On top of a quadcopter's nose sits a satellite module that needs a roof the signal can pass. Datum: x from the centreline, y aft of the aircraft's centre, z from the ground.

The module is 12 x 12 x 4.4 mm, centred at y -63.7, with its underside at z 51.2. Its lead goes down at y -54.5. The roof mounts on a 2 mm plate, top at z 51, whose two front ears are 6.4 mm wide and end at y -82.3. M3 screws go down through them into 5 mm posts at (±12.3, -79). The part slides onto the plate from the front, before the plate goes down on the posts. Below it, the posts are free down to z 43.5.

The camera pivots at y -68.5, z 36.5. Its 12 mm lens barrel tilts from level up to 35°, and the gap above it should be closed. The lens has a 16.6 mm rim, 13.6 to 15.7 mm ahead of the pivot. Propeller tips pass at x ±18.5. It will land upside down. 10,000 a year.

Nylon lets the signal through and survives an upside-down landing, so this is a PA6 moulding with a 1.3 mm wall. The faceted crown rises to z 60. Three ribs inside come down to the module's top, where tape can hold it.

A 1.5 mm flange lies on the plate. At each post a collar wraps the plate's ear and runs down to z 43.5, with a slot that lets the ear slide in. The screws hold the part down and meet a knock on the nose first, as they have only 0.1 mm of play in their sleeves. After 0.14 mm the collars bear on the posts and share a hard one. The screw holes are 4.42 mm, for pressed-in steel sleeves, so the nylon isn't squeezed.

The collars reach x 16.4, which leaves the propeller tips 2.1 mm. That is tight, and I wouldn't go wider.

The front face continues down as a visor 15 mm wide, to z 47. It is notched with a 6.3 mm radius for the lens barrel at full tilt. By itself it closes the gap only there: with the camera level, the barrel's top is at z 42.5 and the notch at z 48.3, so 5.8 mm would stay open. A strip of soft self-adhesive open-cell foam, 15 mm wide, 10.6 mm long and 3 mm thick, therefore goes behind the face at assembly. It sticks from the level of the plate's top down to the visor's edge and hangs on to z 42, 0.5 mm below the top of the level barrel, which squashes it as it tilts. At 35° the barrel leaves its middle only 3.4 mm of that length; foam kept so for long can stay short, and is then replaced. Like the steel sleeves, the strip is a separate piece, and the model below is the moulding alone. Three shallow grooves mark the face.

The part in FreeCAD (millimetres):

```python
"""Hood."""

import math
import FreeCAD as App
import Part
from FreeCAD import Vector

SIDES = (1, -1)
AFT = Vector(0, 1, 0)
GAP = 0.2
PLAY = 0.3
DRAFT = 1
BOTTOM_T = 3
ARM_T = 6
TOP_T = 2
POST_D = 5
POST_L = 30
BOTTOM_Z = 16
ARM_Z = BOTTOM_Z + BOTTOM_T
TOP_Z = ARM_Z + POST_L
PAD_Z = TOP_Z + TOP_T
FRONT_POST = (12.3, -79)
FRONT_POSTS = [(s * FRONT_POST[0], FRONT_POST[1]) for s in SIDES]
EYE_BORE = POST_D + PLAY
ARM_W = 11
TOP_NOSE = [(9, -70.5, 2), (9, -82.3, 3.1), (15.4, -82.3, 3.1), (21.3, -30.5, 3), (16, -26.5, 2)]
SLEEVE_D = 4.5
SLEEVE_HOLE = SLEEVE_D - 0.08
COVER_X = 26
RECESS = 0.5
CAMERA_Y = -68.5
CAMERA_Z = 36.5
TILT_RANGE = (0, 35)
BARREL_D = 12
LENS_L = 15.7
HOOD_SIDE = [(-74.3, PAD_Z), (-68.7, 60), (-63.3, 60), (-49.3, 52.7), (-49.3, PAD_Z)]
HOOD_FACETS = [((7.5, -73.4, 52.5), (11, -71.2, 52.5), (5.5, -69.1, 59.4)), ((11, -71, 52.5), (11, -56, 52.5), (8.7, -66, 58.3)),
               ((6, -67.6, 60), (8.7, -66, 58.3), (6, -64, 60)), ((6, -63.3, 60), (8.7, -64.2, 58.3), (8.4, -49.3, 52.7)), ((6, -67.8, 60), (5.6, -69.3, 59.1), (8.7, -67.7, 58.3)),
               ((11, -53, 52.5), (8, -49.5, 52.5), (10.2, -53.2, 55))]
HOOD_FLANGE = [(5.8, -72.5), (5.8, -75.3), (9.5, -78.6), (15, -77), (13.2, -73, 4), (12.3, -53.2, 3), (8.4, -48.7, 2)]
HOOD_WALL, HOOD_EAR_T, HOOD_CROWN_R, VISOR_W, VISOR_Z = 1.3, 1.5, 1.5, 15, 47
HOOD_COLLAR, HOOD_COLLAR_Z = [(8.6, -83.7, 3), (16.4, -83.7, 3), (16.4, -74.9, 3), (8.6, -74.9, 3)], 43.5
LOUVRES, LOUVRE_W = [(-0.3, 5.5), (2.6, 7.5), (5.5, 5.5)], 1.5  # distance up the face, length
GPS, GPS_Y, GPS_RIBS_X, RIB_T = (12, 12, 4.4), -63.7, (-3.5, 0, 3.5), 1


def outline(corners):
    """A face through corners (x, y, radius)."""
    points, bends = [Vector(*c[:2]) for c in corners], []
    for before, here, after, corner in zip(points[-1:] + points, points, points[1:] + points[:1], corners):
        radius = sum(corner[2:])
        if radius:
            a, b = (before - here).normalize(), (after - here).normalize()
            half = a.getAngle(b) / 2
            reach = radius / math.tan(half)
            middle = here + (a + b).normalize() * (radius / math.sin(half) - radius)
            bends.append((here + a * reach, middle, here + b * reach))
        else:
            bends.append((here,))
    edges = []
    for bend, following in zip(bends, bends[1:] + bends[:1]):
        if len(bend) == 3:
            edges.append(Part.Arc(*bend).toShape())
        edges.append(Part.LineSegment(bend[-1], following[0]).toShape())
    return Part.Face(Part.Wire(edges))


def about_y(half):
    return half + [(-x, *rest) for x, *rest in reversed(half)]


def lean(height):
    """How far the draft moves a wall over this height."""
    return abs(height) * math.tan(math.radians(DRAFT))


def inset(corners, by):
    """The corners of an outline whose sides have moved in by so much; the radii follow."""
    points, moved = [Vector(*c[:2]) for c in corners], []
    sense = math.copysign(1, sum(a.cross(b).z for a, b in zip(points, points[1:] + points[:1])))
    for before, here, after, corner in zip(points[-1:] + points, points, points[1:] + points[:1], corners):
        a, b = (Vector(0, 0, sense).cross(side.normalize()) for side in (here - before, after - here))
        place, radius = here + (a + b) * (by / (1 + a.dot(b))), sum(corner[2:])
        moved.append((place.x, place.y, radius and radius - by * math.copysign(1, sense * a.cross(b).z)))
    return moved


def drafted(corners, z, height, narrowing=1):
    """A prism from height z, whose sides lean in by the draft (or out, if narrowing is negative)."""
    sections = []
    for at, by in ((0, 0), (height, narrowing * lean(height))):
        sections.append(outline(inset(corners, by)).translated(Vector(0, 0, z + at)).OuterWire)
    return Part.makeLoft(sections, True, True)


def post_bore(height):
    """Drafted from its mouth at z = 0."""
    return Part.makeCone(EYE_BORE / 2 + lean(height) / 2, EYE_BORE / 2 - lean(height) / 8, height)


def hood_face():
    """The plane of the hood's face, from its foot on the top plate; y runs up it."""
    (y0, z0), (y1, z1) = HOOD_SIDE[:2]
    return App.Placement(Vector(0, y0, z0), App.Rotation(Vector(1, 0, 0), math.degrees(math.atan2(z1 - z0, y1 - y0))))


def hood_dome(wall=0.0):
    """The faceted crown, so far inside its skin; it runs on below the top plate."""
    (y0, z0), (y1, z1), *rest, (rear, _) = HOOD_SIDE
    low = VISOR_Z - 2 * HOOD_WALL
    side = outline(inset([(y0 + (low - z0) * (y1 - y0) / (z1 - z0), low), (y1, z1, HOOD_CROWN_R), *rest, (rear, low)], wall))
    # x, y of the outline become y, z
    upright = App.Placement(Vector(-FRONT_POST[0], 0, 0), App.Rotation(Vector(1, 1, 1), 120))
    dome = side.transformed(upright.toMatrix()).extrude(Vector(2 * FRONT_POST[0], 0, 0))
    for facet in HOOD_FACETS:
        for s in SIDES:
            a, b, c = (Vector(s * x, y, z) for x, y, z in facet)
            outward = (b - a).cross(c - a) * s
            place = App.Placement(a, App.Rotation(Vector(0, 0, 1), outward))
            beyond = Part.makeBox(100, 100, 100, Vector(-50, -50, -wall))
            dome = dome.cut(beyond.transformed(place.toMatrix()))
    return dome


def collar_slot():
    """The way of the top plate's left front ear through the hood's collar; it widens outward."""
    front, rear, inner, floor = TOP_NOSE[1][1] - GAP, HOOD_COLLAR[2][1] + GAP, HOOD_COLLAR[0][0] - GAP, TOP_Z - PLAY
    sections = []
    for x in (inner, COVER_X + ARM_W):
        wider = lean(x - inner) * 0.6
        corners = [(front - wider, floor - wider), (rear, floor - wider), (rear, PAD_Z), (front - wider, PAD_Z)]
        sections.append(Part.makePolygon([Vector(x, y, z) for y, z in corners + corners[:1]]))
    return Part.makeLoft(sections, True, True)


hood = hood_dome().common(Part.makeBox(60, 60, 20, Vector(-30, -90, PAD_Z)))

# Flange on the top plate, and the visor that carries the face down to the lens.
# Soft foam, 15 x 10.6 x 3, is stuck behind it at assembly and closes the gap down to the barrel
flange = outline(about_y(HOOD_FLANGE)).translated(Vector(0, 0, PAD_Z)).extrude(Vector(0, 0, HOOD_EAR_T))
(y0, z0), (y1, z1) = HOOD_SIDE[:2]
visor_y = y0 + (VISOR_Z - z0) * (y1 - y0) / (z1 - z0)
visor_t = HOOD_WALL * math.hypot(y1 - y0, z1 - z0) / (z1 - z0)  # measured along y
visor_side = [(visor_y, VISOR_Z), (visor_y + visor_t, VISOR_Z), (y0 + visor_t, PAD_Z), (y0, PAD_Z), (visor_y, VISOR_Z)]
visor = Part.Face(Part.makePolygon([Vector(-VISOR_W / 2, y, z) for y, z in visor_side])).extrude(Vector(VISOR_W, 0, 0))
hood = hood.fuse([flange, visor]).removeSplitter()
hood = hood.cut(hood_dome(HOOD_WALL))

for height, length in LOUVRES:
    louvre = outline([(s * length / 2, height + t * LOUVRE_W / 2, 0.4) for s, t in ((-1, -1), (1, -1), (1, 1), (-1, 1))])
    hood = hood.cut(louvre.transformed(hood_face().toMatrix()).extrude(AFT * RECESS))

# the lens's barrel at full tilt
tilt = App.Placement(Vector(0, CAMERA_Y, CAMERA_Z), App.Rotation(Vector(1, 0, 0), 90 - TILT_RANGE[1]))
hood = hood.cut(Part.makeCylinder(BARREL_D / 2 + PLAY, LENS_L).transformed(tilt.toMatrix()))

# A collar on each front post, slotted for the top plate's ear
collar = drafted(HOOD_COLLAR, PAD_Z, HOOD_EAR_T).fuse(drafted(HOOD_COLLAR, PAD_Z, HOOD_COLLAR_Z - PAD_Z))
collar = collar.cut(collar_slot())
collar = collar.cut(post_bore(TOP_Z - HOOD_COLLAR_Z).translated(Vector(*FRONT_POST, HOOD_COLLAR_Z)))
hood = hood.fuse([collar, collar.mirror(Vector(0, 0, 0), Vector(1, 0, 0))]).removeSplitter()
for p in FRONT_POSTS:
    hood = hood.cut(Part.makeCylinder(SLEEVE_HOLE / 2, HOOD_EAR_T, Vector(*p, PAD_Z)))

# Ribs under the crown take the positioning module's tape
crown = hood_dome(HOOD_WALL / 2)
ribs = []
for x in GPS_RIBS_X:
    corners = [(x + s * RIB_T / 2, GPS_Y + t * (GPS[1] / 2 - RIB_T)) for s, t in ((-1, -1), (1, -1), (1, 1), (-1, 1))]
    ribs.append(drafted(corners, PAD_Z + GAP + GPS[2], ARM_T, -1).common(crown))
hood = hood.fuse(ribs).removeSplitter()

result = hood
Part.show(result)
```
